This cover closes a plug-in timer relay to IP40, and users pull the relay out by it; 300,000 are needed a year. Heights are from its seat on the base's flange. It must stay within 21.5 x 28 mm and pass over an 18.6 x 24.9 mm spigot. A 4.7 mm wide key, 2 mm high, stands on one short side. A 3.8 mm wide catch at the middle of each long side reaches 0.6 mm out, between heights 1.65 and 3.95 mm. Inside, a 17.8 x 24 mm circuit board has its top at 39.2 mm and may lift by 0.5 mm at most. At the front, 51.2 mm up, it takes a flush scale plate, 17.9 x 24.2 x 0.3 mm, whose marks stand 0.15 mm out behind within 8 mm of the centre. An 8.6 mm dial hub turns at the centre, and two 3 mm LEDs come through 5.8 mm either side and 9.7 mm toward the key.

A deep, closed box with snap windows suits injection moulding, in flame-retardant ABS that can flex over the catches. The walls are 1.2 mm. With 0.5° draft the outside runs from 21.2 x 27.5 mm at the rim to about 20.3 x 26.6 mm at the front. Inside, 18.8 mm at the rim leaves 0.1 mm a side on the spigot, and 18.1 mm at the board still clears it.

The windows are 4.1 x 2.3 mm, and bevels inside the rim spread the walls over the catches. A 4.9 mm notch takes the key. Two ribs hang from the front to 0.3 mm above the board, and that is all it can lift.

The front is 1.7 mm thick, because the plate's recess and the deeper disc for its marks take 0.45 mm; 1.25 mm remains, close to the walls. The hub gets a 9.6 mm hole. The LED holes are 3.2 mm, with 4.1 mm funnels behind, since the case goes on blind. Each long side also has a framed pad, 0.25 mm deep.

The part in FreeCAD (millimetres):

```python
"""Case, front up. Its seat on the flange is at z = 1, so each z is 1 mm more than the brief's height."""

import FreeCAD as App
import Part
from FreeCAD import Vector
from math import radians, tan

DRAFT = 0.5
SLOPE = tan(radians(DRAFT))
PLAY = 0.2
CUT_PLAY = 0.3
SIDES = (1, -1)
CASE_W, CASE_H, CASE_R, FRONT_Z, WALL = 21.2, 27.5, 0.8, 52.2, 1.2
WINDOW_H, WINDOW_L, WINDOW_Z = 4.1, 2.3, 3.8
KEY_W, LEAD_IN_H, RIM_LAND = 4.7, 8.4, 0.4
FRAME_H, FRAME_L, PAD_H, PAD_L, PAD_Z, FRAME_DEPTH = 11.2, 5.4, 8.8, 3, 38.6, 0.25
FRONT_T, HUB_HOLE, LED_HOLE, FUNNEL_D = 1.7, 9.6, 3.2, 4.1
FLANGE_T = 1
FLOOR_Z = 3
BOARD_H = 24
BOARD_T = 1
BOARD_Z = 39.2
BOARD_TOP = BOARD_Z + BOARD_T
LEDS = [(s * 5.8, 9.7) for s in SIDES]
SCALE_W, SCALE_H, SCALE_T = 17.9, 24.2, 0.3
TICK_L = 1.8
TICK_R = 6.9
TICK_DEPTH = 0.15


def frustum(w1, h1, z1, w2, h2, z2):
    """Block around the z axis, w1 x h1 at z1 and w2 x h2 at z2."""
    wedge = Part.makeWedge(-w1 / 2, z1, -h1 / 2, -h2 / 2, -w2 / 2,
                           w1 / 2, z2, h1 / 2, h2 / 2, w2 / 2)
    return wedge.rotated(Vector(0, 0, 0), Vector(1, 0, 0), 90)


length = FRONT_Z - FLANGE_T
inset = length * SLOPE
case = frustum(CASE_W, CASE_H, FLANGE_T, CASE_W - 2 * inset, CASE_H - 2 * inset, FRONT_Z)
case = case.makeFillet(CASE_R, [e for e in case.Edges if e.Length > CASE_H + 1])
case = case.makeFillet(0.2, [e for e in case.Edges if e.CenterOfMass.z > FRONT_Z - 0.01])

# cavity, its corner radius shrinks with the draft
ceiling = FRONT_Z - FRONT_T
depth = ceiling - FLANGE_T
top_r = CASE_R - depth * SLOPE
corner_x = CASE_W / 2 - WALL - CASE_R
corner_y = CASE_H / 2 - WALL - CASE_R
along_x = frustum(2 * (corner_x + CASE_R), 2 * corner_y, FLANGE_T,
                  2 * (corner_x + top_r), 2 * corner_y, ceiling)
along_y = frustum(2 * corner_x, 2 * (corner_y + CASE_R), FLANGE_T,
                  2 * corner_x, 2 * (corner_y + top_r), ceiling)
quarter = Part.makeCone(CASE_R, top_r, depth, Vector(0, 0, 0), Vector(0, 0, 1), 90)
corners = [
    quarter.rotated(Vector(0, 0, 0), Vector(0, 0, 1), angle).translated(Vector(x, y, FLANGE_T))
    for x, y, angle in (
        (corner_x, corner_y, 0),
        (-corner_x, corner_y, 90),
        (-corner_x, -corner_y, 180),
        (corner_x, -corner_y, 270),
    )
]
cavity = along_x.multiFuse([along_y] + corners).removeSplitter()
cavity = cavity.makeFillet(0.3, [e for e in cavity.Edges if e.CenterOfMass.z > ceiling - 0.01])
case = case.cut(cavity)

# ribs that keep the board from lifting off
rib_z = BOARD_TOP + CUT_PLAY
inset = (ceiling - rib_z) * SLOPE
rib = frustum(1.1 - 2 * inset, 1.6 - 2 * inset, rib_z, 1.1, 1.6, ceiling)
case = case.multiFuse([rib.translated(Vector(0, s * BOARD_H / 2, 0)) for s in SIDES]).removeSplitter()

key_w = KEY_W + PLAY
case = case.cut(Part.makeBox(key_w, 3 * WALL, FLOOR_Z + PLAY,
                             Vector(-key_w / 2, CASE_H / 2 - 1.5 * WALL, 0)))

# lead-ins for the catches
inner = CASE_W / 2 - WALL - 0.05
for s in SIDES:
    profile = Part.makePolygon([
        Vector(s * inner, -LEAD_IN_H / 2, FLANGE_T),
        Vector(s * (CASE_W / 2 - RIM_LAND), -LEAD_IN_H / 2, FLANGE_T),
        Vector(s * inner, -LEAD_IN_H / 2, FLANGE_T + WALL),
        Vector(s * inner, -LEAD_IN_H / 2, FLANGE_T),
    ])
    case = case.cut(Part.Face(profile).extrude(Vector(0, LEAD_IN_H, 0)))

# latch window and framed pad
window = Part.makeBox(WINDOW_H, WINDOW_L, 2 * WALL,
                      Vector(-WINDOW_H / 2, WINDOW_Z - FLANGE_T - WINDOW_L / 2, -2 * WALL))
frame = frustum(FRAME_H - 2 * FRAME_DEPTH, FRAME_L - 2 * FRAME_DEPTH, -FRAME_DEPTH,
                FRAME_H, FRAME_L, 0)
pad_h, pad_l = PAD_H + FRAME_DEPTH, PAD_L + FRAME_DEPTH
inset = FRAME_DEPTH * tan(radians(25))
pad = frustum(pad_h, pad_l, -FRAME_DEPTH, pad_h - 2 * inset, pad_l - 2 * inset, 0)
groove = frame.cut(pad).translated(Vector(0, PAD_Z - FLANGE_T, 0))
for s in SIDES:
    wall = App.Placement(
        Vector(s * CASE_W / 2, 0, FLANGE_T),
        App.Rotation(Vector(0, s, 0), Vector(-s * SLOPE, 0, 1), Vector(s, 0, SLOPE), "ZXY"),
    )
    case = case.cut(window.transformed(wall.toMatrix()))
    case = case.cut(groove.transformed(wall.toMatrix()))

# recess for the scale plate
recess_w, recess_h = SCALE_W + CUT_PLAY, SCALE_H + CUT_PLAY
recess = Part.makeBox(recess_w, recess_h, SCALE_T,
                      Vector(-recess_w / 2, -recess_h / 2, FRONT_Z - SCALE_T))
recess = recess.makeFillet(0.9, [e for e in recess.Edges if e.Length < 1])
case = case.cut(recess)
case = case.cut(Part.makeCylinder(TICK_R + TICK_L / 2 + 0.4, TICK_DEPTH,
                                  Vector(0, 0, FRONT_Z - SCALE_T - TICK_DEPTH)))

case = case.cut(Part.makeCylinder(HUB_HOLE / 2, FRONT_T, Vector(0, 0, ceiling)))
for x, y in LEDS:
    case = case.cut(Part.makeCylinder(LED_HOLE / 2, FRONT_T, Vector(x, y, ceiling)))
    # funnels that find the LEDs
    case = case.cut(Part.makeCone(FUNNEL_D / 2, LED_HOLE / 2, 0.7, Vector(x, y, ceiling)))

result = case.removeSplitter()
Part.show(result)
```
